This part is the surface that a loaded conveyor belt slides on. Two identical ones lie side by side, each under half of a 350 mm belt, between rails whose inner faces are 360 mm apart. That makes 800 a year.

Lengths are from the drive pulley's axis. Cross members 50 mm wide are centred at 105, 675, 1,245 and 1,815 mm; their height will follow your thickness. Each has one 5.5 mm hole per bed, 89.5 mm from the conveyor's centreline, for fastening from below. The top must be level with the tops of the two 80 mm pulleys, whose axes are at 0 and 1,920 mm. The second pulley can move 20 mm inward.

The load is 250 N spread over both beds. Nothing may stand above the surface, and the belt must not catch on the ends. Indoors, dry.

The belt needs a smooth, hard face that is stiff between supports 570 mm apart. A pan of 1.5 mm galvanised steel, laser-cut and bent, does it without welding or paint.

The 20 mm flanges give the stiffness. They raise the section from 50 to 7,700 mm⁴, so half the load sags it about 0.06 mm; a flat sheet over the same four supports would sag about 5 mm. They stop 30 mm from each cross member's centre, so the flat sheet lies directly on the member.

Each pan is 177 mm wide over its flanges. Side by side with 2 mm between them, two cover 356 mm, and their inner flanges support the belt's middle.

Four 5 mm holes take clinch studs with flush heads, so nothing stands above the surface. Both ends bend down 15° over 15 mm as a lead-in. They stay above the second pulley's curve even when it is drawn in.

CAD program (FreeCAD, mm):

```python
"""Bed. One pan; its underside lies on z = 0."""

import math

import FreeCAD as App
import Part
from FreeCAD import Vector

LENGTH = 1920
CROSS_X = [LENGTH / 2 + k * 570 for k in (-1.5, -0.5, 0.5, 1.5)]
BED_W, BED_T, BED_R, BED_FLANGE = 177, 1.5, 2, 20  # two pans side by side
BED_EDGE = BED_W / 2 - 5
BED_FROM, BED_LIP, BED_LIP_ANGLE = 65, 15, 15
BED_BAYS = [(a + 30, b - 30) for a, b in zip(CROSS_X, CROSS_X[1:])]

angle = math.radians(BED_LIP_ANGLE)
reach, drop = BED_LIP * math.cos(angle), BED_LIP * math.sin(angle)
tip_x, tip_z = BED_FROM - reach - BED_T * math.sin(angle), -drop + BED_T * math.cos(angle)
bend_x = BED_FROM + BED_R * math.tan(angle / 2)
inside = BED_W / 2 - BED_T


def on_bend(radius, turn):
    """Point on the bend of the left lip, turned from the top of its arc."""
    return Vector(bend_x - radius * math.sin(turn), -BED_EDGE, radius * math.cos(turn) - BED_R)


def opposite(point):
    """The same point at the other end of the bed."""
    return Vector(LENGTH - point.x, point.y, point.z)


def rounded_box(start, end, width, height, radius):
    """Box standing on the flange ends, its two long top edges rounded."""
    box = Part.makeBox(end - start, width, height, Vector(start, -width / 2, -BED_FLANGE))
    edges = [e for e in box.Edges if e.BoundBox.XLength > 1 and e.CenterOfMass.z > -BED_FLANGE / 2]
    return box.makeFillet(radius, edges)


inner_top, outer_top = on_bend(BED_R, 0), on_bend(BED_R + BED_T, 0)
inner_mid, inner_end = on_bend(BED_R, angle / 2), on_bend(BED_R, angle)
outer_mid, outer_end = on_bend(BED_R + BED_T, angle / 2), on_bend(BED_R + BED_T, angle)
inner_tip = Vector(BED_FROM - reach, -BED_EDGE, -drop)
outer_tip = Vector(tip_x, -BED_EDGE, tip_z)

# a lead-in lip at each end
profile = [
    Part.LineSegment(inner_tip, inner_end),
    Part.Arc(inner_end, inner_mid, inner_top),
    Part.LineSegment(inner_top, opposite(inner_top)),
    Part.Arc(opposite(inner_top), opposite(inner_mid), opposite(inner_end)),
    Part.LineSegment(opposite(inner_end), opposite(inner_tip)),
    Part.LineSegment(opposite(inner_tip), opposite(outer_tip)),
    Part.LineSegment(opposite(outer_tip), opposite(outer_end)),
    Part.Arc(opposite(outer_end), opposite(outer_mid), opposite(outer_top)),
    Part.LineSegment(opposite(outer_top), outer_top),
    Part.Arc(outer_top, outer_mid, outer_end),
    Part.LineSegment(outer_end, outer_tip),
    Part.LineSegment(outer_tip, inner_tip),
]
wire = Part.Wire([curve.toShape() for curve in profile])
bed = Part.Face(wire).extrude(Vector(0, 2 * BED_EDGE, 0))

# flanges between the cross members
for start, end in BED_BAYS:
    channel = rounded_box(start, end, BED_W, BED_FLANGE + BED_T, BED_R + BED_T)
    hollow = rounded_box(start, end, 2 * inside, BED_FLANGE, BED_R)
    bed = bed.fuse(channel.cut(hollow))

# clinch studs
for x in CROSS_X:
    bed = bed.cut(Part.makeCylinder(2.5, BED_T, Vector(x, 0, 0)))

result = bed.removeSplitter()
Part.show(result)
```
